- Carries a dish on its mast saddle and lets it tilt 16 degrees up and down.
- Datum: dish axis and hub's rear face; y up, z backward.
- Hub: M8 threads at x = ±60, y = ±34.5. A 92 mm port ring surrounds the axis.
- Radio: 70 mm wide, from z = 12.5 to 61.5, reaching 140 mm from the axis. It hangs straight down or at 45 degrees, and must clear.
- Saddle: ears 149.7 mm apart outside, with M8 pivot bolts at y = -8, z = 108 and M8 lock bolts 64 mm above them, all tightened to 18 N m.
- Adjuster: an M8 stud at y = 56, z = 58, in one side.
- Wind: 1,090 N, and 80 N m about the pivots.
- The installer should be able to read the tilt.
- Outdoors; 20,000 a year.

One strip of 3 mm S355, pierced and bent to a U in a progressive die, then galvanised, joins hub and saddle without a weld. The cheeks stand 150 mm apart inside, 0.15 mm a side over the saddle for the zinc.

A 94 mm hole clears the port ring. The cheeks start at y = -22, so a slanted radio passes below them. A lip only 10.5 mm high carries each bend on to the lower hub bolt and stays under the radio's body.

The pivot holes are 8.4 mm. Each lock bolt runs in a 9 mm wide arc slot of 64 mm radius, whose ends stop it at 16 degrees. At 18 N m a bolt pulls about 11.2 kN, so the two hold 2 x 11.2 kN x 0.15 x 64 mm = 215 N m against the wind's 80.

Ticks every 5 degrees, up to 15, are pressed in beside the slot. Both cheeks have the adjuster's hole.

The model, in FreeCAD:

```python
"""Bracket."""

import math
import FreeCAD as App
import Part
from FreeCAD import Vector

CLEAR = {4: 4.5, 5: 5.5, 6: 6.6, 8: 9}  # clearance holes
MOUNT_X = 60
MOUNT_Y = 34.5
MOUNT_BOLTS = [(x, y) for y in (MOUNT_Y, -MOUNT_Y) for x in (MOUNT_X, -MOUNT_X)]
T = 3
MOUNT_W, CHEEK_LOW, CHEEK_TOP, PORT_HOLE_D = 150, -22, 74, 94  # the cheeks end high, to clear a slanted radio
LIP_LOW, LIP_H, WINDOW_D, WINDOW_AT = -48, 10.5, 46, (20, 52)  # a low lip carries each cheek on to the lower bolt
BASE_LOW, BASE_FLAT, RELIEF, CHEEK_PAST_LOW, CHEEK_PAST_TOP = -62, 60, 14, 13, 32
WEB_Z = 86
PIVOT_Y, PIVOT_BACK, PIVOT_D, LOCK_R, TILT = -8, 22, 8.4, 64, 16  # zinc closes the pivots' holes to 8.3
TICK_R, TICK_L, TICK_W, TICK_DEPTH, TICK_STEP, TICK_END = LOCK_R + 11.5, 5, 0.8, 0.2, 5, 15
PIVOT_Z, LOCK_Y = WEB_Z + PIVOT_BACK, PIVOT_Y + LOCK_R
ANCHOR_SPAN = 50
ANCHOR_Z = PIVOT_Z - ANCHOR_SPAN


def outline(*corners):
    """A face through corners (x, y), or (x, y, radius) where it is rounded."""
    points = [Vector(c[0], c[1], 0) for c in corners]
    bends = []
    for i, (corner, c) in enumerate(zip(points, corners)):
        if len(c) == 2:
            bends.append((corner, None, corner))
            continue
        radius = c[2]
        back = (points[i - 1] - corner).normalize()
        ahead = (points[(i + 1) % len(points)] - corner).normalize()
        half = back.getAngle(ahead) / 2
        setback = radius / math.tan(half)
        middle = corner + (back + ahead).normalize() * (radius / math.sin(half) - radius)
        bends.append((corner + back * setback, middle, corner + ahead * setback))
    edges = []
    for i, (start, middle, end) in enumerate(bends):
        edges.append(Part.LineSegment(bends[i - 1][2], start).toShape())
        if middle is not None:
            edges.append(Part.Arc(start, middle, end).toShape())
    return Part.Face(Part.Wire(edges))


def both_sides(half):
    """Corners on the right, followed by their mirror images."""
    return [*half, *[(-x, *rest) for x, *rest in reversed(half) if x]]


def plate(face, t, holes):
    """A flat plate of thickness t, with holes (x, y, diameter)."""
    drills = [Part.makeCylinder(d / 2, t + 2, Vector(x, y, -1)) for x, y, d in holes]
    return face.extrude(Vector(0, 0, t)).cut(drills)


def channel(width, height, t):
    """The section of a strip bent to a U, by its outside sizes."""
    return outline(*both_sides([(width / 2, 0, 2 * t), (width / 2, height), (width / 2 - t, height), (width / 2 - t, t, t)]))


def bent_up(shape, at, height, t=T):
    """A flange with its bend, on the +x side of a web; shape, 2 t thick, is stood along y and up z, and its outer face at x = at."""
    strip = channel(2 * at, height + 1, t).extrude(Vector(0, 0, 2 * MOUNT_W))
    strip.Placement = App.Placement(Vector(0, MOUNT_W, 0), App.Rotation(Vector(1, 0, 0), 90))
    flange = shape.copy()
    flange.Placement = App.Placement(Vector(at - 2 * t, 0, 0), App.Rotation(Vector(1, 1, 1), 120))  # x to y, y to z
    return flange.common(strip)


def bracket_base():
    side = MOUNT_W / 2 - T
    return plate(
        outline(*both_sides([(BASE_FLAT / 2, BASE_LOW, 10), (side - RELIEF, LIP_LOW, 10), (side, LIP_LOW), (side, CHEEK_TOP)])),
        T,
        [(0, 0, PORT_HOLE_D), *[(x, y, CLEAR[8]) for x, y in MOUNT_BOLTS]],
    )


def bracket_cheek():
    return plate(
        outline((LIP_LOW, 0), (CHEEK_TOP, 0), (CHEEK_TOP, PIVOT_Z + CHEEK_PAST_TOP, 10), (CHEEK_LOW, PIVOT_Z + CHEEK_PAST_LOW, 12),
                (CHEEK_LOW, LIP_H, 4), (LIP_LOW, LIP_H, 2)),
        2 * T,
        [(*WINDOW_AT, WINDOW_D), (PIVOT_Y, PIVOT_Z, PIVOT_D), (LOCK_Y, ANCHOR_Z, PIVOT_D)],
    )


def lock_slot(pivot):
    """The lock bolt's curved slot, cut inwards from the cheek's outer face and centred on the pivot."""
    swing = math.radians(TILT) - (CLEAR[8] - 8) / 2 / LOCK_R  # the slot's ends stop the lock bolt
    inner, outer = LOCK_R - CLEAR[8] / 2, LOCK_R + CLEAR[8] / 2
    c, s = math.cos(swing), math.sin(swing)
    end_y, end_z = LOCK_R * c - CLEAR[8] / 2 * s, LOCK_R * s + CLEAR[8] / 2 * c

    def arc(*points):
        return Part.Arc(*[pivot + Vector(0, y, z) for y, z in points]).toShape()

    wire = Part.Wire([
        arc((outer * c, -outer * s), (outer, 0), (outer * c, outer * s)),
        arc((outer * c, outer * s), (end_y, end_z), (inner * c, inner * s)),
        arc((inner * c, inner * s), (inner, 0), (inner * c, -inner * s)),
        arc((inner * c, -inner * s), (end_y, -end_z), (outer * c, -outer * s)),
    ])
    return Part.Face(wire).extrude(Vector(-2 * T, 0, 0))


pivot = Vector(MOUNT_W / 2 + T, PIVOT_Y, PIVOT_Z)

# elevation scale
tick = Part.makeBox(TICK_DEPTH, TICK_L, TICK_W, pivot + Vector(-TICK_DEPTH, TICK_R - TICK_L / 2, -TICK_W / 2))
ticks = [tick.rotated(pivot, Vector(1, 0, 0), angle) for angle in range(-TICK_END, TICK_END + 1, TICK_STEP)]

cheek = (
    bent_up(bracket_cheek(), MOUNT_W / 2 + T, PIVOT_Z + CHEEK_PAST_TOP)
    .cut(lock_slot(pivot))
    .cut(ticks)
)

bracket = (
    bracket_base()
    .multiFuse([cheek, cheek.mirror(Vector(0, 0, 0), Vector(1, 0, 0))])
    .removeSplitter()
)

result = bracket
Part.show(result)
```
